We need a spacer between two levels of an optical encoder that also keeps dust off the disc and aims the lamp. Zero is the lower plate's face, plus is rearward.

- Below: the plate has a rim of 49.3 mm inside diameter, 1 mm high, to centre you.
- Above: a round circuit board, 49 mm across, must rest at 11. Three M3 screws hold the lot, at 20.3 mm radius at 30°, 150° and 250°.
- Lamp: an LED can 4.7 mm across with a 5.4 mm flange. The flange seats at 10.2, and can and lens reach down 5.3 mm from there. It must shine straight down at (0, 13.5).
- Connector: a row of pins 11.5 mm long and 2.1 wide passes through at y = 19.8.
- Turning parts: a disc 32 mm across up to 3.8, a hub flange 17.6 mm across up to 5.3, and a screw head 5.6 mm across up to 8.9.

Surroundings reach 100 °C.

One moulding can do all three jobs. It is PPS with 40% glass, which keeps the lamp's aim at 100 °C.

A closed wall, 49 mm outside and about 1.4 thick, runs from the plate to the board at 11, so the board becomes the lid of the disc's room. Bosses 6 mm wide along the wall take the screws' clamping, and keep it off the thin wall.

The LED stands in a tube 7.1 mm across at its top. The bore widens from 4.75 to 4.84 mm for draft and keeps the can in place, while the flange lies flat on the tube's end, so the light points straight down. The tube rises from a shelf between 4.8 and 6.3, which lies 1 mm above the disc. The shelf starts 9.6 mm from the axis, 0.8 clear of the hub's flange. A window of 12.4 by 3 mm in it lets the connector through.

Inside, bosses and wall taper both ways from the shelf's level, where the mould parts. It opens straight, without side cores.

The part in OpenSCAD (millimetres):

```openscad
// Emitter ring. Shuts dust out of the disc's room, carries the main board, and holds the LED over the code track.

$fn = 192;
eps = 0.01;

M3_CLEAR = 3.4;
BASE_AT = 68.5;
BASE_T = 2;
ENCODER_SCREW_R = 20.3;
ENCODER_SCREW_ANGLES = [30, 150, 250];
DETECTOR_AT = BASE_AT + BASE_T;
TRACK_R = 13.5;
RING_D = 49;
RING_WALL = 1.5;
RING_H = 11;
RING_BOSS_D = 6;
SHELF_AT = 75.3;
SHELF_T = 1.5;
SHELF_W = 16;
SHELF_FROM_Y = 9.6;
LED_BORE_D = 4.75;
LED_SEAT_AT = 80.7;
LED_TUBE_D = 7.1;
HEADER_Y = 19.8;
HEADER_WINDOW = [12.4, 3];

r = RING_D / 2;
shelf = SHELF_AT - DETECTOR_AT;
seat = LED_SEAT_AT - DETECTOR_AT;
lean = RING_H * tan(0.6);

// A drafted pin or boss: d across at its tip, thicker toward its root; a cutter runs over both ends.
module pin(d, tip, root, angle, over = 0) {
    way = sign(root - tip);
    tip_r = d / 2 - over * tan(angle);
    root_r = d / 2 + (abs(root - tip) + over) * tan(angle);
    rotate_extrude()
        polygon([
            [0, tip - way * over],
            [tip_r, tip - way * over],
            [root_r, root + way * over],
            [0, root + way * over]
        ]);
}

module rounded_rectangle(size, corner) {
    offset(r = corner)
        square([size[0] - 2 * corner, size[1] - 2 * corner], center = true);
}

module boss_outline() {
    corner = RING_BOSS_D / 2 - 0.2;
    hull() {
        for (y = [-0.2, 0.2])
            translate([-0.2, y]) circle(corner);
        translate([0, -RING_BOSS_D / 2])
            square([RING_BOSS_D / 2 + 0.3, RING_BOSS_D]);
    }
}

// A screw boss, drafted both ways from the shelf.
module boss() {
    hull() {
        linear_extrude(eps)
            offset(delta = -shelf * tan(0.6)) boss_outline();
        translate([0, 0, shelf])
            linear_extrude(eps) boss_outline();
        translate([0, 0, RING_H - eps])
            linear_extrude(eps)
                offset(delta = -(RING_H - shelf) * tan(0.6)) boss_outline();
    }
}

module at_encoder_screws() {
    for (a = ENCODER_SCREW_ANGLES)
        rotate(a) translate([ENCODER_SCREW_R, 0, 0]) children();
}

module shelf_plate() {
    translate([0, 0, shelf])
        linear_extrude(SHELF_T)
            difference() {
                intersection() {
                    translate([0, SHELF_FROM_Y + r / 2])
                        rounded_rectangle([SHELF_W, r], 2);
                    circle(r - RING_WALL / 2);
                }
                translate([0, HEADER_Y])
                    rounded_rectangle(HEADER_WINDOW, 0.5);
            }
}

module wall() {
    rotate_extrude()
        polygon([
            [r - RING_WALL + lean / 2, 0],
            [r, 0],
            [r - lean, RING_H],
            [r - RING_WALL + lean / 2, RING_H],
            [r - RING_WALL, shelf]
        ]);
}

difference() {
    union() {
        shelf_plate();
        wall();
        at_encoder_screws() boss();
        translate([0, TRACK_R, 0])
            pin(LED_TUBE_D, seat, shelf + SHELF_T - eps, 1);
    }
    at_encoder_screws()
        for (end = [0, RING_H])
            pin(M3_CLEAR, shelf, end, 0.6, over = eps);
    translate([0, TRACK_R, 0])
        pin(LED_BORE_D, shelf, seat, 0.5, over = eps);
}
```
